Among metal dust at 0 to 40 °C, this barrel of a hardness tester of at most 100 g guides an impact body's 6.44 mm head; 3,000 a year. In mm from its front end, which clamps an 8 nose flange, it takes a collar (8.2 register to 1.5, M9 x 0.5 thread from 2.3 to 6.8), a 1.6 housing rib at 8.7, a bobbin (9.55 bore) from 10.55 to 25.9, housing lugs 3 x 1.4 at 8.7 and 5.4 x 1.4 at 40.3, front and back, 3.9 and 4.4 from the axis, a 9.8 saddle at 44, a 7.4 sprung ring stopping at 30.1, and a bush (M8 x 0.5, 6.1 long) seated at 75.2. A 10.3 sleeve slides over the rear 27.7, the body's magnet lies at 12.9 to 17.9 at the blow, and it bears 100 N from the bush or 20 N sideways 56.7 ahead of the front end.

The barrel must guide a magnet without braking it much, and fix where ring and coil sit. I turn it from 6061-T6 aluminium, as stainless steel would weigh nearly three times as much, then saw, hone and anodise it. End face, pilot and 6.5 mm bore are cut in one chucking, so the clamped nose lines up with the body. At 30.1 mm the bore opens to 7.6 mm, which leaves a 0.45 mm ledge under the ring's rim. A shoulder at 25.9 mm, from 9.5 to 9.9 mm, places the bobbin.

Eddy currents in aluminium would slow the magnet, so a 0.6 mm slit breaks the wall from 12.6 to 23.2 mm. The bobbin covers it against dust. The keyways are blind, with at least 0.55 mm of wall under them. Sideways, 20 N x 63.7 mm = 1,270 N mm reaches the collar thread's relief; on about 34 mm³ that is 37 MPa, which 6061-T6 carries easily.

The model, in build123d:

```python
"""Guide tube."""

from build123d import *

COLLAR_THREAD = (9, 0.5)
BUSH_THREAD = (8, 0.5)
RELIEF_W, RELIEF_DEPTH = 1.1, 0.65  # the depth counts in pitches
EDGE = 0.3
COCKED = 26
FREE_FLIGHT = 8
NOSE_L = 56.7
BALL_OUT = 1.8
REGISTER_D = 8.2
FIT = 0.02
TUBE_D = 9.9
TUBE_BORE, SPRING_BORE, TUBE_PILOT_L, TUBE_STUD, TUBE_TAP_L = 6.5, 7.6, 2.4, 7, 7
TUBE_SEAT_D, TUBE_GROOVE_D, TUBE_GROOVE_W = 9.5, 8.6, 1.85
SLIT_W, SLIT_RUN, SLIT_SAW, SLIT_DEPTH = 0.6, 6, 8, 2.2
KEYWAY_W, KEYWAY_OVER = 1.5, 0.4
BODY_L = 20.3
MAGNET_L = 5
PLUG_L = 4
FLANGE_L = 0.6
NECK_L = 4.4
CATCH_L = 25
HOOK_L = 1.2
BUSH_STUD = 6.1
RECESS_L = 6
COIL_L = 3
BOBBIN_TAIL = 13
HOUSING_Z = 82.5
BOSSES = [(-15.3, 8.5), (-15.3, -8.5), (16.3, 8), (16.3, -8)]
RIB_X = BOSSES[0][0]
LUGS = [(RIB_X, 3, 3.85), (16.3, 5.4, 4.35)]
BODY_Z = TUBE_Z = BALL_OUT + NOSE_L
TUBE_GROOVE_AT = HOUSING_Z + RIB_X - TUBE_Z
PLUG_Z, POCKET_L = BODY_Z + BODY_L, PLUG_L + MAGNET_L + 0.2
MAGNET_Z = PLUG_Z - POCKET_L
COIL_Z = MAGNET_Z + BALL_OUT  # level with the magnet's front pole as the ball strikes
TUBE_SEAT_L = COIL_Z + BOBBIN_TAIL - TUBE_Z
SLIT_AT = TUBE_SEAT_L - (BOBBIN_TAIL + COIL_L) / 2
RING_Z = PLUG_Z + BALL_OUT + FREE_FLIGHT
CATCH_Z = PLUG_Z + FLANGE_L + NECK_L + COCKED - HOOK_L
ROD_Z = CATCH_Z + CATCH_L
BUSH_Z = ROD_Z - RECESS_L
TUBE_L = BUSH_Z + BUSH_STUD - TUBE_Z


def barrel(d, z0, z1, mode=Mode.ADD):
    with Locations((0, 0, (z0 + z1) / 2)):
        Cylinder(d / 2, abs(z1 - z0), mode=mode)


def bore(d, z0, z1):
    barrel(d, z0, z1, Mode.SUBTRACT)


def rims(d, *heights):
    """The round edges of that diameter at those heights."""
    return [e for e in edges().filter_by(GeomType.CIRCLE)
            if abs(2 * e.radius - d) < 1e-3 and any(abs(e.arc_center.Z - z) < 1e-3 for z in heights)]


def relief_d(thread):
    return thread[0] - 2 * RELIEF_DEPTH * thread[1]


def stud(thread, shoulder, tip, lead=EDGE):
    """An outside thread with a relief at its shoulder and a chamfer at its tip."""
    barrel(relief_d(thread), shoulder, tip)
    barrel(thread[0], shoulder + (RELIEF_W if tip > shoulder else -RELIEF_W), tip)
    chamfer(rims(thread[0], tip), lead)


with BuildPart() as tube:
    barrel(TUBE_D, TUBE_SEAT_L, TUBE_L)
    barrel(TUBE_SEAT_D, TUBE_STUD, TUBE_SEAT_L)  # its shoulder places the coil
    chamfer(rims(TUBE_D, TUBE_L), EDGE)
    groove = TUBE_GROOVE_AT - TUBE_GROOVE_W / 2, TUBE_GROOVE_AT + TUBE_GROOVE_W / 2
    bore(TUBE_D, *groove)
    barrel(TUBE_GROOVE_D, *groove)
    stud(COLLAR_THREAD, TUBE_STUD, TUBE_PILOT_L, (COLLAR_THREAD[0] - REGISTER_D + FIT) / 2)
    barrel(REGISTER_D - FIT, 0, TUBE_PILOT_L)
    chamfer(rims(REGISTER_D - FIT, 0), EDGE / 3)
    bore(TUBE_BORE, 0, TUBE_L)
    bore(SPRING_BORE, RING_Z - TUBE_Z, TUBE_L)
    bore(BUSH_THREAD[0], TUBE_L - TUBE_TAP_L, TUBE_L)
    with BuildSketch(Plane.ZX):  # a sawn slit lessens eddy currents, and the bobbin covers it
        with Locations((SLIT_AT, (TUBE_SEAT_D + SLIT_SAW) / 2 - SLIT_DEPTH)):
            SlotCenterToCenter(SLIT_RUN, SLIT_SAW)
    extrude(amount=SLIT_W / 2, both=True, mode=Mode.SUBTRACT)
    for x, length, floor in LUGS:  # blind keyways for the shells' lugs
        for side in (-1, 1):
            with BuildSketch(Plane.ZX.offset(side * floor)):
                with Locations((HOUSING_Z + x - TUBE_Z, 0)):
                    SlotOverall(length + 2 * KEYWAY_OVER, KEYWAY_W)
            extrude(amount=side * TUBE_D, mode=Mode.SUBTRACT)

result = tube.part
```
